When a robot's elbow overruns its stretched position, something on the forearm has to hit a buffer on the upper arm. That is this part.

Radii are from the elbow's axis.
- It lies on the flange of the elbow's gearbox, which is flat from 186 to 225 mm. A round body rises inside 186.
- The flange is held by M16 screws at a radius of 205 mm, 15° apart. Longer ones can hold this part too; no other holes are allowed.
- The buffer, 50 mm across, is met at a radius of 282 mm, on one flank only. Its middle lies 13 mm off the flange's face. It can be set square to any flank.
- It pushes back with up to 150 kN. The part must not yield, as it stays on after a crash.
- 400 robots a year.

The part is a tooth on a curved foot. I cut it from 25.4 mm S690QL plate and drill it. Nothing on it needs a closer fit than that.

The foot spans 60° of the flange, from 188 to 225 mm, and takes four of the gearbox's screws in 17.5 mm holes. The inner edge clears the round body by 2 mm.

The tooth is sized at its root, where it leaves the flange. There 150 kN act on a lever of 282 − 225 = 57 mm. A root 90 mm wide has a section modulus of 25.4 × 90² / 6 = 34,300 mm³, so the stress is 249 MPa, under the steel's 690.

Farther out the bending falls, so the tooth narrows to 40 mm at a radius of 305. The stress stays below the root's all the way, and the tooth still bears across nearly the full 50 mm of the buffer's cap, in a band as wide as the plate is thick.

The foot is weaker than the tooth, and it decides the steel. The four screws have their middle at a radius of 196 mm, so 150 kN turn the part about it with 150 × (282 − 196) = 12,900 kN·mm. Shared out by their distances from that middle, this puts 72 kN along the radius on each of the outer two. They sit 33.5 mm beyond the tooth's edge, where the foot is 37 mm wide and has a section modulus of 25.4 × 37² / 6 = 5,800 mm³. The stress there is 416 MPa. S355 plate of this thickness yields at 345, which is 71 too little, so I chose S690QL, which yields at 690. The wide root helps here too: a narrower one would leave more of the foot free to bend.

The part in FreeCAD (millimetres):

```python
"""Forearm stop nose."""

from math import cos, radians, sin

import FreeCAD as App
import Part
from FreeCAD import Vector

CLEARANCE = {3: 3.4, 4: 4.5, 5: 5.5, 6: 6.6, 8: 9, 10: 11, 12: 13.5, 16: 17.5, 20: 22, 24: 25}
DOWN = Vector(0, 0, -1)
BODY, FLANGE, OUTER = 186, 225, (205, 24, 16)
# a toothed plate under four case screws; root and tip are half widths
REACH, ROOT, TIP, THICK = 305, 45, 20, 25.4  # S690QL plate: in S355 the foot would yield


def polar(r, angle, z=0):
    return Vector(r * cos(radians(angle)), r * sin(radians(angle)), z)


def screws_about(count, angle=0):
    """Neighbours among a case's screws, evenly about an angle."""
    r, total, _ = OUTER
    return [polar(r, angle + (k + 0.5 - count / 2) * 360 / total) for k in range(count)]


def nose_blank(tooth, corner):
    """A sector that lies on a case's flange, with its tooth on +x; that is given by the corners of one flank."""
    inner, span = BODY + 2, 2 * 360 / OUTER[1]
    sector = Part.Face(Part.Wire([
        Part.Arc(polar(inner, -span), polar(inner, 0), polar(inner, span)).toShape(),
        Part.makeLine(polar(inner, span), polar(FLANGE, span)),
        Part.Arc(polar(FLANGE, span), polar(FLANGE, 0), polar(FLANGE, -span)).toShape(),
        Part.makeLine(polar(FLANGE, -span), polar(inner, -span)),
    ])).extrude(DOWN * THICK)

    points = [Vector(x, -y, 0) for x, y in tooth] + [Vector(x, y, 0) for x, y in tooth[::-1]]
    prism = Part.Face(Part.makePolygon(points + points[:1])).extrude(DOWN * THICK)
    tips = [e for e in prism.Edges
            if e.BoundBox.ZLength > THICK / 2 and abs(e.CenterOfMass.x - tooth[-1][0]) < 0.01]
    return sector.fuse(prism.makeFillet(corner, tips)).removeSplitter()


plate = nose_blank([(OUTER[0], ROOT), (FLANGE, ROOT), (REACH, TIP)], 5)
bores = [Part.makeCylinder(CLEARANCE[16] / 2, THICK + 1, p + Vector(0, 0, 0.5), DOWN) for p in screws_about(4)]

result = plate.cut(bores)
Part.show(result)
```
